The thumb of a robot hand turns on a shaft in the palm, and this body holds that shaft and its worm drive. Let x be the shaft's axis and the wheel's middle the origin. The wheel is 13 mm across with a hub 5.28 mm long. The worm lies along z at y = 9 in a 7.7 mm space, its far bearing seated at z = 4.7; the gearmotor, 12 x 16 mm, has its face at z = -7. One 11 mm ball bearing goes in from x = 5.9, and its flange, 12.6 mm across and 0.8 mm thick, lies on that face. The other sits in a flange on the face x = -9, centred by a 13 mm spigot and held by four M1.6 screws at y = ±7, z = ±5.5. A 2.5 mm pin in the shaft at x = -5.6 reaches 5.2 mm out; it points to +y at 0°, turns toward +z, and must be stopped 3° outside -5° to 95°. A driver board, 9.5 mm wide, needs y = -1.35 to 2.25 beside the motor, and an M1.4 screw holds it from below at x = 0, z = -9.1. A pillar, 9 mm wide, with that width turned 30° to the shaft, carries the body at y = -8. Its middle line runs from x = -3.7, z = -8.5 to x = 3.5, z = -21.1, and two M2 screws come up through it at x = -3.6, z = -11.3 and x = 3.2, z = -18. Worm thrust peaks at 357 N, and side load at the inner bearing at about 270 N. 300 a year.

Shaft and worm cross at 9 mm and must stay there under 357 N, so both are bored in one block of 7075-T6. It is milled: 300 a year don't carry a die.

The worm's stepped bores all open at the motor's end. The wheel's slot, 5.4 mm wide, opens toward the pillar, so the wheel goes in first and the shaft is pushed through it from the flange side. The inner bearing has a 10.99 mm seat for a light press. On the other face, a 13 mm recess centres the flange, with four M1.6 threads round it.

The inner bearing's own flange reaches z = -6.3. A step at z = -6.2 beside the face x = 5.9 would stand 0.1 mm in its way, and the bearing couldn't seat. So that face runs on to z = -7, which clears the flange by 0.7 mm, and the step's inside corner has a 1.6 mm radius for the cutter.

The end stop is a pocket of 6.3 mm radius behind that recess. Its two walls catch the pin at -8° and 98°, so no separate stop is needed.

Underneath, a recess 1 mm deep straddles the pillar with 0.03 mm a side. It fixes the 30° angle, and two M2 threads only have to pull the body down. The board's pocket opens to one side.

The part in CadQuery (millimetres):

```python
"""Thumb gearbox."""

import math
import cadquery as cq

T1_RANGE = (-5, 95)
THUMB_AT = (-9.5, -17.5, 37)  # the wheel's middle in the palm's own frame, in which the pillar is given too
THUMB_TURN = 30  # T1, the shaft's axis, against the palm's x
GLUE_GAP = 0.03
PRESS = 0.01
LEAD_IN = 0.3  # on seats and shaft ends
END_WALL = 0.8
SPIGOT_WALL = 0.4
THRUST_T = 1.5
SHIM = (3, 6, 0.2)  # DIN 988; chosen for each drive from 0.1 to 0.3, to leave the worm its end play
IDLER_TEETH = 24


class Drive:
    """The sizes of one worm stage. Its worm lies along z, `centres` behind the wheel; the gearmotor follows toward -z."""

    def __init__(self, module, worm_d, worm_half, teeth, slot_half, pilot, motor_d, nose):
        self.motor_d = motor_d
        self.centres = (worm_d + module * teeth) / 2
        self.chamber_d = worm_d + 2 * module + 0.7
        self.spigot_d = pilot + 2 * SPIGOT_WALL
        self.seat = worm_half + THRUST_T  # floor of the worm's chamber; the shim lies as far on the other side
        self.end = self.seat + END_WALL
        self.front = -self.seat - SHIM[2] - nose  # the gearmotor's face
        self.slot_half = slot_half


class Gearmotor:
    """A brushless motor with its planetary reducer."""

    def __init__(self, drive, reducer, stator):
        self.length = reducer + stator
        self.rear = drive.front - self.length


LARGE = Drive(module=0.5, worm_d=6, worm_half=3.2, teeth=IDLER_TEETH, slot_half=2.7, pilot=2.5, motor_d=12, nose=2.1)
LARGE_MOTOR = Gearmotor(LARGE, reducer=6.5, stator=9.5)
LARGE_REAR = LARGE_MOTOR.rear
WIDTH = 14
CHANNEL_W = 9.5
CHANNEL_H = 3.6
CHANNEL_R = 1.1
THUMB_BEARING = (5, 11, 4, 12.6, 0.8)  # MF115ZZ: bore, outside, width, flange, its thickness
THUMB_SEAT = THUMB_BEARING[1] - PRESS
TAPS = {1.4: (1.1, 0.3), 1.6: (1.25, 0.35), 2: (1.6, 0.4), 2.5: (2.05, 0.45), 4: (3.3, 0.7), 5: (4.2, 0.8)}  # core and pitch
META_FRONT = 16
META_TOP = LARGE.end
SLOT_DEPTH, SLOT_END, SLOT_R = 6, 7.1, 1.6  # round a large wheel
META_CHANNEL_Y = 0.45
BOX_FACE, BOX_HALF, BOX_END, BOX_BOTTOM = -9, 6.8, 8, -9
BOX_REAR_WALL, BOX_BORE = 5.9, 7
BOX_TAP = 4.3
FLANGE_TAP = 3.6
BOX_SCREWS = [(-3.6, -11.3), (3.2, -18)]
SADDLE, SADDLE_PLAY = 1, 0.03  # the recess by which the gearbox straddles its pillar
FLANGE_EARS = [(y, z) for y in (-7, 7) for z in (-5.5, 5.5)]
SPIGOT_D, SPIGOT_T = 13, 1.2
STOP_PIN = (2.5, 8)
STOP_X = -5.6
STOP_POCKET = 12.6
STOP_MARGIN = 3
PILLAR = (-21.5, -12.5)
PILLAR_FRONT = -12
LARGE_DRIVER_END = LARGE.front - 0.2
NUT_BACK = 1.9
DRIVER_GRIP = 0.9
DRIVER_HOLE, DRIVER_SINK = 1.6, 2.8


def level(z):
    return cq.Workplane("XY", origin=(0, 0, z))


def side(x):
    """The plane across a hinge; its sketch has y and z."""
    return cq.Workplane("YZ", origin=(x, 0, 0))


def front(y):
    """The plane square to y; its sketch has x and z, and it faces -y."""
    return cq.Workplane("XZ", origin=(0, y, 0))


def box(u0, u1, v0, v1, low=0, high=None):
    """A rectangle whose lower and upper corners have those radii."""
    sketch = cq.Sketch().push([((u0 + u1) / 2, (v0 + v1) / 2)]).rect(u1 - u0, v1 - v0).reset()
    for corners, radius in (("<Y", low), (">Y", low if high is None else high)):
        if radius:
            sketch = sketch.vertices(corners).fillet(radius).reset()
    return sketch


def turned(plane, at, *outline):
    """A body of revolution about the plane's own y, from its (radius, height) corners."""
    return cq.Workplane(plane, origin=at).polyline(outline).close().revolve(360, (0, 0), (0, 1))


def drill_depth(d, depth):
    return depth + 1.5 * TAPS[d][1] + 0.075


def tapped(d, depth, plane, at):
    """A blind thread with its core hole and the drill's point."""
    core, bottom = TAPS[d][0] / 2, drill_depth(d, depth)
    return turned(plane, at, (0, 0), (d / 2, 0), (d / 2, depth), (core, depth), (core, bottom), (0, bottom + core * math.tan(math.radians(20))))


def seat(d, depth, plane, at, way=1):
    """A round seat with its lead-in."""
    return turned(plane, at, (0, 0), (d / 2 + LEAD_IN, 0), (d / 2, way * LEAD_IN), (d / 2, way * depth), (0, way * depth))


def driver_screw_hole():
    """Through the floor of a board's slot, with the head sunk."""
    plane = front(META_CHANNEL_Y - CHANNEL_H / 2 - DRIVER_GRIP).center(0, LARGE_DRIVER_END - NUT_BACK)
    hole = plane.circle(DRIVER_HOLE / 2).extrude(-DRIVER_GRIP, combine=False)
    sink = plane.circle(DRIVER_SINK / 2).extrude(WIDTH, combine=False)
    return hole.union(sink)


def large_bores():
    """Seat and worm chamber of a large drive, and the board's pocket, which is open to one side, with the hole for its screw."""
    pocket = box(META_CHANNEL_Y - CHANNEL_H / 2, META_CHANNEL_Y + CHANNEL_H / 2, LARGE_REAR, LARGE.front + 0.4, 0, SLOT_R)
    return (
        seat(LARGE.motor_d + GLUE_GAP, LARGE.front - LARGE_REAR, "XZ", (0, LARGE.centres, LARGE_REAR))
        .union(level(LARGE_REAR).center(0, LARGE.centres).circle(LARGE.chamber_d / 2).extrude(LARGE.seat - LARGE_REAR))
        .union(level(0).center(0, LARGE.centres).circle(LARGE.spigot_d / 2).extrude(BOX_END))
        .union(side(-CHANNEL_W / 2).placeSketch(pocket).extrude(WIDTH))
        .union(driver_screw_hole())
    )


def stop_pocket():
    """What the stop pin sweeps. The shaft turns it from the sketch's +x toward its +y, which are the body's +y and +z."""
    radius = STOP_POCKET / 2
    first, last = T1_RANGE[0] - STOP_MARGIN, T1_RANGE[1] + STOP_MARGIN
    middle = (first + last) / 2
    pin = math.degrees(math.asin(STOP_PIN[0] / 2 / radius))
    inner = -STOP_PIN[0] / 2 / math.sin(math.radians((last - first) / 2))

    def polar(r, angle):
        return r * math.cos(math.radians(angle)), r * math.sin(math.radians(angle))

    return (
        side(STOP_X + STOP_PIN[0] / 2 + LEAD_IN)
        .moveTo(*polar(inner, middle))
        .lineTo(*polar(radius, first - pin))
        .threePointArc(polar(radius, middle), polar(radius, last + pin))
        .close()
        .extrude(-WIDTH)
        .edges("|X")
        .filter(lambda e: math.hypot(e.Center().y, e.Center().z) > radius - 0.01)
        .fillet(CHANNEL_R)
    )


THUMB_BASE = cq.Location(THUMB_AT) * cq.Location((0, 0, 0), (0, 0, 1), THUMB_TURN)
GEARBOX = THUMB_BASE * cq.Location((0, 0, 0), (1, 0, 0), 90)
PILLAR_TOP = THUMB_AT[2] + BOX_BOTTOM + SADDLE

part = (
    level(LARGE_REAR)
    .placeSketch(box(-BOX_HALF, BOX_HALF, BOX_BOTTOM, LARGE.centres + BOX_HALF, 0, BOX_HALF - 0.01))
    .extrude(META_TOP - LARGE_REAR)
)
part = part.union(side(BOX_FACE).placeSketch(box(BOX_BOTTOM, -BOX_BOTTOM, -BOX_END, BOX_END, 0, 2)).extrude(BOX_REAR_WALL - BOX_FACE))
# the inner bearing's face, clear of its flange all round; it starts below the body, so that only the step's inside corner is rounded
part = part.cut(side(BOX_REAR_WALL).placeSketch(box(2 * BOX_BOTTOM, -BOX_BOTTOM - 2, LARGE.front, BOX_END, SLOT_R, 0)).extrude(WIDTH))
part = part.cut(large_bores())
part = part.cut(front(SLOT_DEPTH).placeSketch(box(-LARGE.slot_half, LARGE.slot_half, -SLOT_END, SLOT_END, SLOT_R)).extrude(META_FRONT))
part = part.cut(seat(THUMB_SEAT, BOX_REAR_WALL, "YX", (BOX_REAR_WALL, 0, 0), -1))
part = part.cut(side(0).circle(BOX_BORE / 2).extrude(-WIDTH))
part = part.cut(stop_pocket())
part = part.cut(seat(SPIGOT_D, SPIGOT_T + 0.2, "YX", (BOX_FACE, 0, 0)))
for y, z in FLANGE_EARS:
    part = part.cut(tapped(1.6, FLANGE_TAP, "YX", (BOX_FACE, y, z)))
saddle = box(PILLAR[0] - SADDLE_PLAY, PILLAR[1] + SADDLE_PLAY, PILLAR_FRONT - SLOT_R, WIDTH, SLOT_R, 0)
part = part.cut(cq.Workplane(obj=level(PILLAR_TOP).placeSketch(saddle).extrude(-2 * SADDLE).val().moved(GEARBOX.inverse)))
for x, z in BOX_SCREWS:
    part = part.cut(tapped(2, BOX_TAP, "XY", (x, BOX_BOTTOM + SADDLE, z)))

result = part
```
